Please design the fixed part of an aircraft's left upper fin, which carries the rudder and its servo. The datum is the front dowel at the foot; heights run up the fin, which leans outward 23°.

- **Foot:** aerofoil outline from 131 mm ahead to 205 mm behind, 30 mm thick. Two 6 mm dowels, 80 mm apart, stand 40 mm up. A cable arrives 30 mm ahead.
- **Rudder:** its hinge line starts 125 mm behind and sweeps aft 29°. Hinge shanks, 4.7 mm thick, reach 30 mm ahead of that line, 22, 135 and 228 mm up it. The rudder's nose radius falls from 8.2 to 5.1 mm.
- **Servo:** 30 x 10 x 32 mm, its axis 52 mm ahead of the hinge and parallel to it, its arm 96 mm up the hinge line and its case below the arm, under a screwed lid of 50 x 52.5 x 1.6 mm on the inner face.

Side load is 48 N (750 Pa × 0.064 m²) at 115 mm height. The fin may be 300 mm tall. It flies in rain and sun. Build rate: 150 a year.

The fin has to combine a thin aerofoil, three angled hinge sockets, a servo bay and dowel sockets. Printed in PA12 it is one piece, with no tool for a left-hand shape.

It stands 254 mm tall and tapers from 30 to 10 mm thick. The walls are about 0.9 mm, to keep weight off the tail. The top 25 mm, though, is solid and weighs about 30 g; carrying the hollow up into it would save some 20 g.

The side load gives 48 × 0.115 = 5.5 N m at the foot. The dowels take it in bored pillars of 9 mm outside diameter, tied to both skins by 1.2 mm webs. Another web stiffens the skins higher up.

Material is left around each 4.8 mm hinge bore. The rear edge is a hollow cone, 0.8 mm larger in radius than the rudder's nose, so the gap stays even up most of the taper. Over the top 40 mm the edge is flat, and the gap widens to 1.3 mm.

The servo's lid lies in a recess in the inner face, on four corner pads for its screws. The lid is flat and the skin tapers, so its lower edge lies up to 0.5 mm deep and its upper edge stands 0.4 to 1 mm proud. That opening and the 14 mm cable hole in the foot let the powder out.

Rain gets out through two drain holes. The inner face looks upward, and water that comes in past the servo's arm collects behind the two dowel webs, where the foot is closed; undrained, those two cells could hold about 60 g. Each therefore has a 4 mm hole through the outer skin, which looks down, just above the foot's 1.2 mm floor, 40 and 97 mm behind the datum.

CAD program (CadQuery, mm):

```python
"""Fin left. x runs forward, y outward and z up the fin; the brief's datum, the front dowel at the foot, lies at x = -1015, y = 0, z = 26."""

import math
import cadquery as cq

PLAY = 0.2
RUDDER_HINGES, RUDDER_HORN = (-22, -135, -228), -96
HINGE_D = 4.7
HINGE_REACH = 30
HINGE_HOLE = HINGE_D + 0.1
SHORT_LINK = 52


class SLIM:
    """Slim servo"""

    length, width, axis = 30, 10, 7.5
    ear, bottom, span = -13, -37, 42


LID = 1.6
FIN_WALL = 0.85
FIN_ROWS = [(26, -884, -1220, 30), (256, -1140, -1327, 15), (271, -1168, -1334, 13), (280, -1205, -1338, 10)]  # height on the canted plane, leading edge, trailing edge, thickness
RUDDER_FOOT_X, RUDDER_SWEEP, RUDDER_CHORDS = -1140, 29, (74, 50)
FIN_DOWELS, FIN_DOWEL_D, FIN_DOWEL_Z, FIN_CABLE_X = (-1015, -1095), 6, (-4, 66), -985
FIN_DRAINS, FIN_DRAIN_D = (-1055, -1112), 4  # one for each cell behind a dowel's web
UP = (0, 0, 1)
DOWN = (0, 0, -1)
FORE = (1, 0, 0)
AFT = (-1, 0, 0)
RIGHT = (0, -1, 0)
SIDES = (1, -1)


def block(xs, ys, zs, at=cq.Location()):
    """A box between the given faces."""
    (x0, x1), (y0, y1), (z0, z1) = sorted(xs), sorted(ys), sorted(zs)
    return cq.Solid.makeBox(x1 - x0, y1 - y0, z1 - z0, cq.Vector(x0, y0, z0)).moved(at)


def bore(start, way, d, length, at=cq.Location()):
    """A cylinder from start along way."""
    return cq.Solid.makeCylinder(d / 2, length, cq.Vector(*start), cq.Vector(*way)).moved(at)


def about(middle, width):
    return middle - width / 2, middle + width / 2


def spot(frame, *point):
    """A point of a frame, in the frame above it."""
    return (frame * cq.Location(cq.Vector(*point))).toTuple()[0]


def naca(u):
    """Half thickness of a NACA four-digit section of thickness 1, closed at the trailing edge."""
    return 5 * (0.2969 * math.sqrt(u) - 0.126 * u - 0.3516 * u ** 2 + 0.2843 * u ** 3 - 0.1036 * u ** 4)


def foil_wire(foil, at):
    """A closed section for lofts."""
    chord, height = foil
    shares = [1 - math.cos(k * math.pi / 32) for k in range(17)]
    faces = [[cq.Vector(-u * chord, 0, height(u, side)) for u in shares] for side in SIDES]
    curves = [cq.Edge.makeSpline(points, parameters=list(range(17))) for points in faces]
    return cq.Wire.assembleEdges([*curves, cq.Edge.makeLine(faces[0][-1], faces[1][-1])]).moved(at)


def core_wire(foil, at, wall, first, last):
    """The room inside a printed section, between two shares of its chord."""
    chord, height = foil
    shares = [first + (last - first) * (k / 8) ** 1.5 for k in range(9)]
    top, low = ([cq.Vector(-u * chord, 0, height(u, side) - side * wall) for u in shares] for side in SIDES)
    curves = [cq.Edge.makeSpline(points, parameters=list(range(9))) for points in (top, low[::-1])]
    return cq.Wire.assembleEdges(
        [curves[0], cq.Edge.makeLine(top[-1], low[-1]), curves[1], cq.Edge.makeLine(low[0], top[0])]
    ).moved(at)


RUDDER = (
    cq.Location(cq.Vector(RUDDER_FOOT_X, 0, FIN_ROWS[0][0]), cq.Vector(0, 1, 0), -RUDDER_SWEEP)
    * cq.Location(cq.Vector(0, 0, 0), cq.Vector(1, 0, 0), -90)
)


def fin_row(height):
    low, high = FIN_ROWS[:2]
    return [a + (b - a) * (height - low[0]) / (high[0] - low[0]) for a, b in zip(low, high)]


def fin_section(height, nose, tail, thick):
    at = cq.Location(cq.Vector(nose, 0, height), cq.Vector(1, 0, 0), 90)
    return (nose - tail, lambda u, side: side * (thick * naca(u) + u * 0.9)), at


def fin_half(point):
    x, _, z = point
    (chord, height), at = fin_section(*fin_row(z))
    return height((spot(at, 0, 0, 0)[0] - x) / chord, 1)


def servo_seat(hinge, horn_y, ahead, servo, surface):
    """The servo's frame, such that its lid lies flush at its middle. surface gives the skin's z in the hinge's frame under a point."""
    middle = servo.length / 2 - servo.axis
    behind, here, before = (surface(spot(hinge, ahead + middle + d, horn_y - servo.ear, 0)) for d in (-20, 0, 20))
    slope = (before - behind) / 40
    origin = cq.Vector(ahead, horn_y, here - slope * middle + servo.width / 2 + PLAY + LID)
    return hinge * cq.Location(origin, cq.Vector(0, 1, 0), -math.degrees(math.atan(slope)))


RUDDER_SERVO = servo_seat(RUDDER, RUDDER_HORN, SHORT_LINK, SLIM, lambda p: -fin_half(p))


def lid_outline(servo, hand=1, grow=0.0):
    """The lid's edges in x and y, in the servo's frame: origin on the output's axis in the arm's plane, the case toward -y, or toward +y if hand is -1, as in this fin."""
    return about(servo.length / 2 - servo.axis, servo.span + 8 + 2 * grow), sorted((hand * (servo.bottom - 3.5 - grow), hand * (12 + grow)))


def lid_screws(servo, hand=1):
    xs, ys = lid_outline(servo, hand, -4.5)
    return [(x, y) for x in xs for y in ys]


def servo_bay(body, servo, at, hand=1):
    """Cuts the lid's recess, the opening between four corner pads, and the pilot holes."""
    seat = -servo.width / 2 - PLAY
    (wide_x, wide_y), (slim_x, slim_y) = lid_outline(servo, hand, -2.5), lid_outline(servo, hand, -9)
    body = (
        body.cut(block(*lid_outline(servo, hand, 0.3), (seat - 8, seat), at))
        .cut(block(wide_x, slim_y, (seat - 1, seat + 8), at))
        .cut(block(slim_x, wide_y, (seat - 1, seat + 8), at))
    )
    for x, y in lid_screws(servo, hand):
        body = body.cut(bore((x, y, seat), UP, 1.7, 8, at))
    return body


def rudder_size(y):
    """Nose radius and chord at a place along the hinge; the fin's tip lies toward -y."""
    foot, head = (fin_half(spot(RUDDER, 0, along, 0)) for along in (0, -260))
    return foot + (head - foot) * y / -260, RUDDER_CHORDS[0] + (RUDDER_CHORDS[1] - RUDDER_CHORDS[0]) * (15 - y) / 340


def make_fin_left():
    """Hollow, with a cove for the rudder's nose and the servo's bay in its inner face."""
    foot = FIN_ROWS[0][0]

    cores = [core_wire(*fin_section(*fin_row(h)), FIN_WALL + 0.05, 0.02, 0.8) for h in (foot + 1.2, FIN_ROWS[1][0] - 1)]
    room = cq.Workplane(obj=cq.Solid.makeLoft(cores, True))
    room = room.cut(block((11.8, -100), (100, -400), (-30, 30), RUDDER))
    for y in RUDDER_HINGES:
        room = room.cut(bore((0, y, 0), FORE, HINGE_HOLE + 2.4, HINGE_REACH + 2, RUDDER))
    room = room.cut(block(*lid_outline(SLIM, -1, 2), (-20, 0), RUDDER_SERVO))
    for x in FIN_DOWELS:
        room = room.cut(block(about(x, 1.2), (-30, 30), (foot, FIN_DOWEL_Z[1] - 8)))
        room = room.cut(bore((x, 0, foot), UP, FIN_DOWEL_D + 3, FIN_DOWEL_Z[1] + 3 - foot))
    room = room.cut(block((-1090, -1190), (-30, 30), about(185, 1.2)))

    fin = cq.Workplane(obj=cq.Solid.makeLoft([foil_wire(*fin_section(*row)) for row in FIN_ROWS], True))
    fin = fin.cut(block((6.4, -150), (100, -400), (-30, 30), RUDDER))
    cove = cq.Solid.makeCone(*(rudder_size(y)[0] + 0.8 for y in (15, -325)), 340)
    fin = fin.cut(cove.moved(RUDDER * cq.Location(cq.Plane((0, 15, 0), AFT, RIGHT))))
    fin = fin.cut(room)
    fin = servo_bay(fin, SLIM, RUDDER_SERVO, -1)
    for y in RUDDER_HINGES:
        fin = fin.cut(bore((0, y, 0), FORE, HINGE_HOLE, HINGE_REACH + 0.5, RUDDER))
    for x in FIN_DOWELS:
        fin = fin.cut(bore((x, 0, FIN_DOWEL_Z[1] + 1), DOWN, FIN_DOWEL_D + PLAY, 60))
    fin = fin.cut(bore((FIN_CABLE_X, 0, foot), UP, 14, 4))
    for x in FIN_DRAINS:  # through the outer skin only, 0.3 above the floor
        fin = fin.cut(bore((x, 20, foot + 1.5 + FIN_DRAIN_D / 2), RIGHT, FIN_DRAIN_D, 20))
    return fin


result = make_fin_left()
```
